Each side case of our cleanroom air shower needs a deck between the clean-air plenum and the wiring room above. One piece, turned half round, must serve both cases: 600 a year.

Datum: x outward from the plane of the wall panels' nuts, y from the case's middle, z up from the joint between two panels.

- Plenum ceiling: z 23.8.
- End walls: y ±648.8. Their 1.2 mm lips at x 0 reach in to y ±610, their flanges on the outer skin (x 295.6) to ±625.
- The filter seat stands against the skin and runs right up to the ceiling.
- M5 rivet nuts, 7 mm shank: at z 11, y 0 and ±315; at z -11, y ±90, ±270 and ±450.
- Cable tube of 25 mm: x 147.8, y -600. M12 gland, plugged in the right case: x 186.8, y 600.

Air pushes up with at most 600 Pa. In the left case two gas springs press down with 90 N each, 42 mm behind the nuts.

One sheet has to close the plenum and hold two rows of panel nuts. I cut and fold it from 1.21 mm stainless 304, which needs no dedicated tool at 600 a year.

The booth-side flange turns down 50 mm, from z 25 to -25, so a single rail takes both rows in nine 7 mm holes. It lies in the plane of the end walls' lips and stops 0.3 mm short of each, so all the nuts seat at one level.

The other three flanges turn up 25 mm. At the skin, a flange turned down would run into the filter seat. The end flanges stop 7 mm short of the corners, clear of the end walls' bends. This leaves slots of 1.2 to 2.4 mm beside the end walls at each corner, so the sheet closes the plenum only with a bead of silicone along its underside there.

The air lifts the deck with at most 0.296 m x 1.298 m x 600 Pa = 230 N, which flanges on all four sides lead into the case. The springs stand close behind the 50 mm rail, the deepest flange.

The holes are 25.2 mm for the tube and 12.3 mm for the gland. Both are cut in every deck, so there is only one version.

CAD program (OpenSCAD, mm):

```openscad
// Top deck. The origin is the middle of its underside, which is x 147.8, y 0, z 23.8 from the brief's datum.

$fn = 96;

SKIN = 1.21;
TAPE_SET = 2;
RIVET_NUT_D = 7;
DEPTH = 1500;
HEIGHT = 2100;
BASE_H = 40;
ROOF_H = 80;
CASE_W = 300;
POST = 100;
CEILING = HEIGHT - ROOF_H;
BAY_Y = DEPTH / 2 - POST;
FIT_UP = 0.3;
LIP_X = SKIN + TAPE_SET;
SKIN_X = CASE_W - SKIN;
FRAME_W = SKIN_X - LIP_X;
FRAME_X = (SKIN_X + LIP_X) / 2;
FRAME_L = 2 * (BAY_Y - SKIN);
LIP = 40;
FLANGE = 25;
RAIL = 50;
DECK_RELIEF = 7;
PANEL_FOOT = BASE_H + 10;
LOW_SEAM = 581;
HIGH_SEAM = 1621;
PANEL_HEAD = CEILING - 10;
TOP_DECK_Z = HIGH_SEAM + RAIL / 2 - SKIN;
SCREW_EDGE = 11;
SCREW_Y = BAY_Y - LIP / 2;
// Each bay: low edge, high edge, screws in a row, screws between the rows
RETURN_BAY = [PANEL_FOOT, LOW_SEAM, 4, 0];
NOZZLE_BAY = [LOW_SEAM, HIGH_SEAM, 8, 4];
UPPER_BAY = [HIGH_SEAM, PANEL_HEAD, 5, 0];
CONDUIT_Y = -600;
CONDUIT_D = 25;
CONDUIT_PLAY = 0.2;
GLAND_HOLE = 12.3;
DECK_GLAND = [190, 600];


function arc(centre, r, from, to, steps = $fn / 4) =
    [for (k = [0:steps]) let (a = from + (to - from) * k / steps) centre + r * [cos(a), sin(a)]];

// The section of a flange that bends up or down from a sheet on z = 0. The bend starts at the root.
module sheet_section(root, height, t) {
    side = sign(height);
    centre = [root, height > 0 ? 2 * t : -t];
    end = height > 0 ? height : height + t;
    polygon(concat(
        [[root - t, centre[1] - side * 2 * t]],
        arc(centre, 2 * t, -side * 90, 0),
        [[root + 2 * t, end], [root + t, end]],
        arc(centre, t, 0, -side * 90),
        [[root - t, centre[1] - side * t]]
    ));
}

// A sheet on z = 0 with a flange on each side: angle from +x, height (down if negative), length.
module pan(size_x, size_y, t, flanges) {
    translate([2 * t - size_x / 2, 2 * t - size_y / 2, 0])
        cube([size_x - 4 * t, size_y - 4 * t, t]);
    for (f = flanges) {
        root = (f[0] % 180 == 0 ? size_x : size_y) / 2 - 2 * t;
        rotate([0, 0, f[0]])
            rotate([90, 0, 0])
                linear_extrude(height = f[2], center = true)
                    sheet_section(root, f[1], t);
    }
}

// Round holes at the spots of the XY plane, as deep as the reach to each side of it.
module holes(spots, d, reach = 5) {
    for (spot = spots)
        translate([spot[0], spot[1], 0])
            cylinder(d = d, h = 2 * reach, center = true);
}

// y and z of the screws round a wall panel.
function panel_screws(bay) =
    let (low = bay[0] + SCREW_EDGE, high = bay[1] - SCREW_EDGE, in_row = bay[2], between = bay[3])
    concat(
        [for (z = [low, high], k = [0:in_row - 1]) [2 * SCREW_Y * k / (in_row - 1) - SCREW_Y, z]],
        [for (y = [-SCREW_Y, SCREW_Y], k = [1:1:between]) [y, low + (high - low) * k / (between + 1)]]
    );

WALL_SCREWS = concat(panel_screws(RETURN_BAY), panel_screws(NOZZLE_BAY), panel_screws(UPPER_BAY));

// A deck between the end walls, drawn with its underside on z = 0. The argument z is that underside's height in the cabinet, and serves to find the screws. The rail toward the booth takes them.
module case_deck(z, rail, rim) {
    end = FRAME_W - 2 * DECK_RELIEF;
    difference() {
        pan(FRAME_W, FRAME_L, SKIN, [
            [180, rail, 2 * (BAY_Y - LIP - FIT_UP)],
            [0, rim, 2 * (BAY_Y - FLANGE - FIT_UP)],
            [90, rim, end],
            [270, rim, end]
        ]);
        translate([-FRAME_W / 2, 0, 0])
            rotate([90, 0, 90])
                holes([for (s = WALL_SCREWS) if (abs(s[0]) < SCREW_Y && abs(s[1] - z) < RAIL) [s[0], s[1] - z]],
                      RIVET_NUT_D);
    }
}


difference() {
    case_deck(TOP_DECK_Z, -RAIL, FLANGE);
    holes([[0, CONDUIT_Y]], CONDUIT_D + CONDUIT_PLAY);
    holes([DECK_GLAND - [FRAME_X, 0]], GLAND_HOLE);
}
```
